A robot arm's first reducer and its motor hang from this plate, which closes the top of a cast base and lets the whole drive be built on the bench. Heights count from the base's top face, a ring 214 mm outside with a 180 mm bore, 12 mm thick: the reducer's 142 mm case sits 3 mm below it on twelve M5 screws on a 132 mm circle, with a 100 mm rear cover 8 mm deep; four M5 posts for the motor's bracket start 15 mm below it, at 0 and 55 mm behind the axis and 56 mm to each side; and a turning skirt leaves a room 218 mm across and 18 mm high. It passes 300 N m about the axis, 330 N m of tipping and, in a crash, 9 kN sideways; it works indoors, and 300 are made a year.

Nearly everything here is round about one axis, so the plate is turned from 6061 and then drilled.

A rim 210 mm across and 10 mm thick rests on the base. Eight M6 screws on a 194 mm circle hold it, their heads sunk 6 mm. Below it a spigot, 15 mm long, enters the bore with 0.12 mm of clearance, so the heavy drive goes in easily. If a crash makes the screws slip, the spigot meets the bore after 0.06 mm, and 9 kN over 180 × 12 mm is only about 4 MPa. A dowel sets the angle.

The reducer's case sits in a recess 13 mm deep. The floor under it is 12 mm thick, over two diameters of thread for M5, and its 101 mm bore clears the rear cover. Two of the posts screw into that floor. The other two lie outside the recess, where the plate is 25 mm thick, and have blind threads.

The model, in build123d:

```python
"""Axis 1 plate. Heights count from the base's underside, so the base's top face is z = 205; +x points behind the axis."""

import math
from typing import NamedTuple
from build123d import *

LEAD = 0.5
SLIP = 0.02
WIDE_PLAY = 0.12
PITCH = {2.5: 0.45, 3: 0.5, 4: 0.7, 5: 0.8, 6: 1, 8: 1.25, 12: 1, 16: 1.5}
CLEARANCE = {3: 3.4, 4: 4.5, 5: 5.5, 6: 6.6}
COUNTERBORE = {3: 6.5, 4: 8, 5: 10, 6: 11}
KEYWAY = {19: (6, 2.8), 14: (5, 2.3)}  # DIN 6885: width, and depth in the hub


class Gear(NamedTuple):
    """A strain wave reducer with its output bearing. Its seat is z = 0 and its output faces +z."""
    outer: float
    ring: float
    circle: float
    count: int
    out_d: float
    out_high: float
    out_circle: float
    out_count: int
    screw: int
    teeth_d: float
    bore: float
    shaft: float = 0  # of a hollow unit: its input shaft, how far that stands out, and the rear cover
    tail: float = 0
    cover_d: float = 0
    cover: float = 0
    out_screw: int = 0  # where it differs from the ring's

    @property
    def high(self):
        return self.ring + self.out_high

    @property
    def quill(self):
        """The outside of a keyed quill that takes a motor's shaft; a hollow unit, as here, has none."""
        return self.bore + 11 if self.bore in KEYWAY and not self.shaft else 0


GEAR_1 = Gear(142, 28, 132, 12, 115, 20, 100, 16, 5, 80, 36, 45, 26, 100, 8)
BASE_TOP = 205
DECK_D = 210
DECK_TOP = 215
DECK_PILOT = 180
DECK_BOTTOM = 190
DECK_CIRCLE = 194
SEAT_1 = 202
MOUNT_1_POSTS = [(x, y) for x in (0, 55) for y in (-56, 56)]
WAYS = {"+X": (1, 0, 0), "-X": (-1, 0, 0), "+Y": (0, 1, 0), "-Y": (0, -1, 0), "+Z": (0, 0, 1), "-Z": (0, 0, -1)}
CUT = Mode.SUBTRACT


def sin(angle):
    return math.sin(math.radians(angle))


def cos(angle):
    return math.cos(math.radians(angle))


def facing(way, at=(0, 0, 0), turn=0):
    """The plane at a place that looks along one of the six ways."""
    x = Vector(0, 1, 0) if way[1] == "X" else Vector(1, 0, 0)
    return Plane(at, x_dir=x.rotate(Axis((0, 0, 0), WAYS[way]), turn), z_dir=WAYS[way])


def ring(way, centre, circle, count, start=None):
    """Places on a bolt circle; unless a start is given they straddle the centre lines."""
    plane, start = facing(way, centre), 180 / count if start is None else start
    return [plane.from_local_coords((circle / 2 * cos(start + 360 * k / count), circle / 2 * sin(start + 360 * k / count))) for k in range(count)]


def on(way, level, spots):
    """Places on a level across one of the axes."""
    k = "XYZ".index(way[1])
    return [Vector(*spot[:k], level, *spot[k:]) for spot in spots]


class Holes(NamedTuple):
    """Like holes whose mouths look along way. A blind tapped or reamed hole is drilled a little deeper."""
    name: str
    way: str
    spots: list
    d: float
    depth: float
    kind: str = "drill"
    through: bool = True
    sink: tuple = ()  # a counterbore's diameter, depth and run-in above the mouth, or a countersink's diameter

    @property
    def drill_d(self):
        return {"tap": self.d - PITCH.get(self.d, 0), "ream": round(self.d) - 0.2}.get(self.kind, self.d)

    @property
    def drill_depth(self):
        return self.depth + (0 if self.through else {"tap": 2 * PITCH.get(self.d, 0), "ream": 1}.get(self.kind, 0))


class Cut(NamedTuple):
    """A machined face, pocket or bore that is open along way: its floor's centre, a diameter or (width, length, corner), and its height."""
    name: str
    way: str
    at: tuple
    size: object
    high: float
    fit: bool = False
    island: tuple = ()  # what stays standing in it: a size, and how far off its centre


def tapped(name, way, spots, d, depth, through=False):
    return Holes(name, way, spots, d, depth, "tap", through)


def reamed(name, way, spots, d, depth, through=False):
    return Holes(name, way, spots, d, depth, "ream", through)


def cleared(name, way, spots, d, depth, sunk=0, run_in=0):
    """Clearance holes for screws of size d, counterbored where sunk or run_in is given."""
    return Holes(name, way, spots, CLEARANCE[d], depth, sink=(COUNTERBORE[d], sunk, run_in) if sunk or run_in else ())


def spun(profile):
    """The solid that a half section of (diameter, height) points sweeps about z."""
    return Solid.revolve(Face(Wire.make_polygon([(d / 2, 0, z) for d, z in profile])), 360, Axis.Z)


def turn(profile, way="+Z", at=(0, 0, 0), mode=Mode.ADD):
    add(facing(way, at) * spun(profile), mode=mode)


def rounded(size):
    """A circle, or a rectangle with round corners, as a face about the origin."""
    with BuildSketch(mode=Mode.PRIVATE) as sketch:
        RectangleRounded(*size) if isinstance(size, tuple) else Circle(size / 2)
    return sketch.sketch.face()


def hole_shape(holes):
    d, bottom = holes.d, -holes.drill_depth
    if len(holes.sink) == 3:
        mouth = [(0, holes.sink[2]), (holes.sink[0], holes.sink[2]), (holes.sink[0], -holes.sink[1]), (d, -holes.sink[1])]
    else:
        mouth = [(0, 0), (holes.sink[0], 0), (d, (d - holes.sink[0]) / 2)] if holes.sink else [(0, 0), (d, 0)]
    if holes.through:
        return spun([*mouth, (d, bottom), (0, bottom)])
    pilot = [(holes.drill_d, -holes.depth), (holes.drill_d, bottom)] if holes.kind != "drill" else []
    return spun([*mouth, (d, -holes.depth), *pilot, (0, bottom - holes.drill_d / 2 * math.tan(math.radians(20)))])


def cut_shape(cut):
    if cut.fit:
        return spun([(0, 0), (cut.size, 0), (cut.size, cut.high - LEAD), (cut.size + 2 * LEAD, cut.high), (0, cut.high)])
    floor = rounded(cut.size)
    return Solid.extrude((floor - Pos(*cut.island[1]) * rounded(cut.island[0])).face() if cut.island else floor, (0, 0, cut.high))


def machine(features):
    """Takes faces, pockets, bores and holes out of the part in hand."""
    for feature in features:
        if isinstance(feature, Cut):
            add(facing(feature.way, feature.at) * cut_shape(feature), mode=CUT)
        else:
            add([facing(feature.way, at, 17) * hole_shape(feature) for at in feature.spots], mode=CUT)


def broken(profile, *at, size=LEAD):
    """A half section with a 45 degree lead-in at the points with these numbers."""
    out = []
    for k, point in enumerate(profile):
        for other in (profile[k - 1], profile[(k + 1) % len(profile)]) if k in at else (point,):
            share = size / math.hypot((other[0] - point[0]) / 2, other[1] - point[1]) if k in at else 0
            out.append((point[0] + share * (other[0] - point[0]), point[1] + share * (other[1] - point[1])))
    return out


DECK_PROFILE = broken([(GEAR_1.cover_d + 1, DECK_BOTTOM), (DECK_PILOT - WIDE_PLAY, DECK_BOTTOM), (DECK_PILOT - WIDE_PLAY, BASE_TOP), (DECK_D, BASE_TOP), (DECK_D, DECK_TOP),
                       (GEAR_1.outer, DECK_TOP), (GEAR_1.outer, SEAT_1), (GEAR_1.cover_d + 1, SEAT_1)], 1, 4, 5, 7)
DECK_CUTS = [
    cleared("base screws", "+Z", ring("+Z", (0, 0, DECK_TOP), DECK_CIRCLE, 8), 6, DECK_TOP - BASE_TOP, 6),
    reamed("dowel", "+Z", [Vector(-DECK_CIRCLE / 2, 0, DECK_TOP)], 5 + SLIP, DECK_TOP - BASE_TOP, True),
    tapped("reducer screws", "+Z", ring("+Z", (0, 0, SEAT_1), GEAR_1.circle, GEAR_1.count), 5, SEAT_1 - DECK_BOTTOM, True),
    tapped("motor posts", "-Z", on("-Z", DECK_BOTTOM, MOUNT_1_POSTS[:2]), 5, SEAT_1 - DECK_BOTTOM, True),
    tapped("motor posts", "-Z", on("-Z", DECK_BOTTOM, MOUNT_1_POSTS[2:]), 5, 13)]
profile = DECK_PROFILE
features = DECK_CUTS
grooves = ()

with BuildPart() as part:
    with BuildSketch(Plane.XZ):
        Polygon(*[(d / 2, z) for d, z in profile], align=None)
    revolve(axis=Axis.Z)
    for groove in grooves:
        turn(groove, mode=CUT)
    machine(features)

result = part.part
```
